- Needed: 2,000,000 a year, for the short-circuit magnet of a breaker pole.
- Job: leads the magnetic flux round the outside of the coil, from the fixed core at the top to the plunger's end at the bottom, and holds core and bobbin together.
- Datum: the coil's axis, and heights down from the core's top face.
- Core: neck 4.8 in diameter, from 0 to 1.25 down, above a wider flange.
- Bobbin: neck 4.8 in diameter, from 18.05 to 19.45 down, below a wider body.
- Coil: 13.7 outside diameter, from 2.5 to 15.9 down; already in place round core and bobbin when this part is fitted from the front. Its two leads run on up and down behind the core and bobbin, their nearest side 3.65 behind the axis.
- Room: a rib stands 8.4 in front of the axis, others 0.1 above the core's top face and 19.4 below it; side walls are 14.2 apart, but from 3 to 16 down, ribs on them leave 6.8 across between 6.1 and 7 in front of the axis, and 8.2 from there to 8.9.
- The plunger strikes the core with up to 30 N of pull.

The coil is already round the core, so the yoke has to slide on from the front. That makes it a U with open forks, not a frame with holes.

Mild steel DC01 conducts flux well and bends easily. I stamp it from 1.21 strip, 8 wide, and zinc plate it. The thickness matches the 1.25 neck of the core. The U's front leg has its inner face 7.1 from the axis, which clears the coil by 0.25, and its outer face at 8.3 stays behind the rib.

Each leg has a slot 4.9 wide for a 4.8 neck. The round end of the slot lies against the neck, and the fork's arms reach 3 mm past the axis. The legs' inner faces are 16.9 apart, so they sit outside the core's flange and the bobbin's body and keep the two from parting. In the strip, one slot makes the forks of two neighbouring pieces before they are cropped.

The model, in OpenSCAD:

```openscad
// Yoke. X runs forward, with the coil's axis at COIL_X; Y runs up from the core's top face,
// so heights down are negative; Z runs across from the middle of the strip.

$fn = 96;

PLAY = 0.1;
COIL_X = 38.5;
YOKE_T = 1.21;
YOKE_R = 1;
YOKE_W = 8;
NECK_D = 4.8;
YOKE_X = 46.2;
YOKE_TOP = -0.6;
YOKE_BOTTOM = -18.7;
FORK_W = NECK_D + PLAY;

// Area within the bent strip, its right corners rounded with radius r.
module bend(r) {
    mid_r = YOKE_R + YOKE_T / 2;
    left = COIL_X - 3 - mid_r;
    offset(r = r)
        translate([left, YOKE_BOTTOM + mid_r])
            square([YOKE_X - mid_r - left, YOKE_TOP - YOKE_BOTTOM - 2 * mid_r]);
}

// Bent strip, open towards the coil.
module strip() {
    linear_extrude(YOKE_W, center = true)
        intersection() {
            difference() {
                bend(YOKE_R + YOKE_T);
                bend(YOKE_R);
            }
            translate([COIL_X - 3, YOKE_BOTTOM - YOKE_T])
                square([YOKE_X - COIL_X + 3 + YOKE_T, YOKE_TOP - YOKE_BOTTOM + 2 * YOKE_T]);
        }
}

difference() {
    strip();
    // forks for the necks of core and bobbin
    rotate([90, 0, 0])
        linear_extrude(40, center = true)
            hull()
                for (x = [COIL_X - 3, COIL_X])
                    translate([x, 0])
                        circle(d = FORK_W);
}
```
